- Closes the drive end of a linear stage and takes its screw's thrust: 3.9 kN either way; 6.1 kN on the buffers in a crash.
- Datum: centreline x 0, underside z 0, body face y 0, outwards negative.
- Body: 180 × 93; M8 threads at (±67.5, 8.5) and (±74, 84); 5 mm dowels, 5 proud, at (±76.5, 8.5) and (±64.5, 86). The one at +76.5 sets the position. The upper threads and dowels are in two side covers, which are loose until the end plates locate them.
- Screw axis z 48. Two bearings, 32 across, fill y −3 to −23; their retainer has four M4 on a 40 circle, at 45°.
- Coupling housing: 86 pilot, foot at y −20, four M5 on a 59 circle at 45°, 5 mm dowel 29.5 below the axis.
- Buffers: M6 studs, 10 long, at (±55, 61).
- Cover strip at z 92.5 under a clamp 118 × 22, with M4 at x 0 and ±38.
- 400 yearly.

The bearings and the coupling housing must share one axis, so the 32 mm seat and the 86 mm pilot are bored in one set-up. The plate is milled from 6061, 22 mm thick.

The seat ends at a 3 mm shoulder with a 27 mm bore. Inward thrust shears it over π × 32 × 3 = 302 mm², 13 MPa at 3.9 kN. The seat is 17 mm deep, so the pair stands 3 mm proud for the retainer to press on.

The dowel at +76.5 gets a round hole. Its partner gets a slot that points at it, so the plate is levelled without needing exact spacing.

The M8 heads sink 8 mm. The upper two recesses are open to the top. The metal is thinnest, 1.5 mm before the edges are chamfered, under the lower two recesses, between the pilot recess and the strip's recess, and between the dowel slot and the M8 hole beside it.

The model, in build123d:

```python
"""Motor plate."""

from math import cos, radians, sin
from build123d import *

PITCH = {3: 0.5, 4: 0.7, 5: 0.8, 6: 1.0, 8: 1.25}
TAP_DRILL = {3: 2.5, 4: 3.3, 5: 4.2, 6: 5.0, 8: 6.8}
CLEAR = {3: 3.4, 4: 4.5, 5: 5.5, 6: 6.6, 8: 9.0}
COUNTERBORE = {3: 6.0, 5: 10.0, 8: 14.0}
LEAD_IN = 0.5
EDGE_BREAK = 0.3  # on cut edges that a hand meets
DOWEL_D = 5
DOWEL_HOLE = 9
DOWEL_SOCKET = 6
DOWEL_DRILL = 4.8
DOWEL_SLOT = 6  # of two dowels far apart, one stands in a slot, H7 wide, that points at the other
BODY_W = 180
BODY_H = 93
AXIS_Z = 48
STRIP_Z = BODY_H - 0.5  # the strip lies in a recess, with its edges below the shoulders
RECESS_PLAY = 0.5
LOW_PORT = (67.5, 8.5)
HIGH_PORT = (74, 84)
BASE_DOWEL, COVER_DOWEL = (76.5, 8.5), (64.5, 86)  # a cover's dowels set its shoulder level with the plates
RAIL_X = 55
PLATE_T, PLATE_CORNER, NOTCH_DEPTH, NOTCH_W = 22, 1.5, 8, 18
CLAMP_L, CLAMP_T, CLAMP_XS, CLAMP_THREAD = 118, 5, (-38, 0, 38), 13
BUFFER_AT = (RAIL_X, 61)
BUFFER_THREAD = 12
PILOT_D, PILOT_DEPTH = 86, 2
FIXED_D = 32
FIXED_SHOULDER = 3
SHOULDER_D = 27
RETAINER_PCD = 40
RETAINER_THREAD = 11.5
HOUSING_PCD = 59
HOUSING_THREAD = 12
HOUSING_Y = -PLATE_T + PILOT_DEPTH
UP = (Align.CENTER, Align.CENTER, Align.MIN)
DOWN = (Align.CENTER, Align.CENTER, Align.MAX)


def both_sides(x, z):
    return [(x, z), (-x, z)]


def diagonal(pcd):
    """Four places on a circle, at 45 degrees."""
    return [(pcd / 2 * cos(radians(a)), pcd / 2 * sin(radians(a))) for a in (45, 135, 225, 315)]


def facing_back(y):
    """The plane at y that looks along -y; its second axis is up."""
    return Plane(origin=(0, y, 0), x_dir=(1, 0, 0), z_dir=(0, -1, 0))


def facing_ahead(y):
    """The plane at y that looks along +y; its second axis is up."""
    return Plane(origin=(0, y, 0), x_dir=(-1, 0, 0), z_dir=(0, 1, 0))


def drill_depth(size, thread):
    return thread + 3 * PITCH[size]


def blind(d, depth):
    Cylinder(d / 2, depth, align=DOWN, mode=Mode.SUBTRACT)


def tapped(size, thread):
    """A blind thread, with the drilled hole below it."""
    blind(TAP_DRILL[size], drill_depth(size, thread))
    blind(size, thread)


def seat(d, depth):
    """A bore with a lead-in chamfer."""
    blind(d, depth)
    Cone(d / 2, d / 2 + LEAD_IN, LEAD_IN, align=DOWN, mode=Mode.SUBTRACT)


def dowel_hole(depth=DOWEL_HOLE):
    blind(DOWEL_DRILL, depth + 2)
    seat(DOWEL_D, depth)


def slot_outline(margin):
    with BuildSketch() as sketch:
        SlotOverall(DOWEL_SLOT + 2 * margin, DOWEL_D + 2 * margin)
    return sketch.sketch


def dowel_slot(plane, at):
    """A socket with a lead-in, which leaves its dowel free along the plane's first axis."""
    place = plane * Pos(*at)
    extrude(place * slot_outline(0), -DOWEL_SOCKET, mode=Mode.SUBTRACT)
    extrude(place * slot_outline(LEAD_IN), -2 * LEAD_IN, taper=45, mode=Mode.SUBTRACT)


def end_plate(datum):
    """What both end plates share. The face against the body is y = 0, the outer one y = -PLATE_T; datum is the sign of x of the lower dowel that locates the plate."""
    outer, inner = facing_back(-PLATE_T), facing_ahead(0)
    with BuildPart() as plate:
        with BuildSketch(Plane.XZ):
            RectangleRounded(BODY_W, BODY_H, PLATE_CORNER, align=(Align.CENTER, Align.MIN))
        extrude(amount=PLATE_T)
        # Counterbores for the four M8 screws; the upper two are open to the top
        with BuildSketch(outer):
            with Locations(both_sides(HIGH_PORT[0], BODY_H)):
                SlotCenterToCenter(2 * (BODY_H - HIGH_PORT[1]), NOTCH_W, rotation=90)
            with Locations(both_sides(*LOW_PORT)):
                Circle(COUNTERBORE[8] / 2)
        extrude(amount=-NOTCH_DEPTH, mode=Mode.SUBTRACT)
        chamfer(plate.faces().sort_by(Axis.Y)[0].edges(), LEAD_IN)
        chamfer(plate.faces().sort_by(Axis.Y)[-1].edges(), EDGE_BREAK)
        with Locations(outer), Locations(both_sides(*HIGH_PORT) + both_sides(*LOW_PORT)):
            blind(CLEAR[8], PLATE_T)
        # The lower dowel on the datum side locates the plate; its partner, in a slot, only levels it
        with Locations(inner), Locations((-datum * BASE_DOWEL[0], BASE_DOWEL[1]), *both_sides(*COVER_DOWEL)):
            dowel_hole(DOWEL_SOCKET)
        dowel_slot(inner, (datum * BASE_DOWEL[0], BASE_DOWEL[1]))
        with Locations(inner), Locations(both_sides(*BUFFER_AT)):
            tapped(6, BUFFER_THREAD)
        # The strip and its clamp lie in a recess, level with the covers' own
        # The broken edges of the recess, and of the open counterbores in the top face, are drawn square
        with Locations((0, -PLATE_T / 2, STRIP_Z)):
            Box(CLAMP_L + RECESS_PLAY, PLATE_T, CLAMP_T, align=UP, mode=Mode.SUBTRACT)
        with Locations([(x, -PLATE_T / 2, STRIP_Z) for x in CLAMP_XS]):
            tapped(4, CLAMP_THREAD)
    return plate.part


with BuildPart() as plate:
    add(end_plate(1))
    with Locations(facing_back(-PLATE_T)), Locations((0, AXIS_Z)):
        seat(PILOT_D, PILOT_DEPTH)
    with Locations(facing_back(HOUSING_Y)), Locations((0, AXIS_Z)):
        seat(FIXED_D, PLATE_T - PILOT_DEPTH - FIXED_SHOULDER)
        blind(SHOULDER_D, PLATE_T)
        with Locations(diagonal(RETAINER_PCD)):
            tapped(4, RETAINER_THREAD)
        with Locations(diagonal(HOUSING_PCD)):
            tapped(5, HOUSING_THREAD)
        with Locations((0, -HOUSING_PCD / 2)):
            dowel_hole()

result = plate.part
```
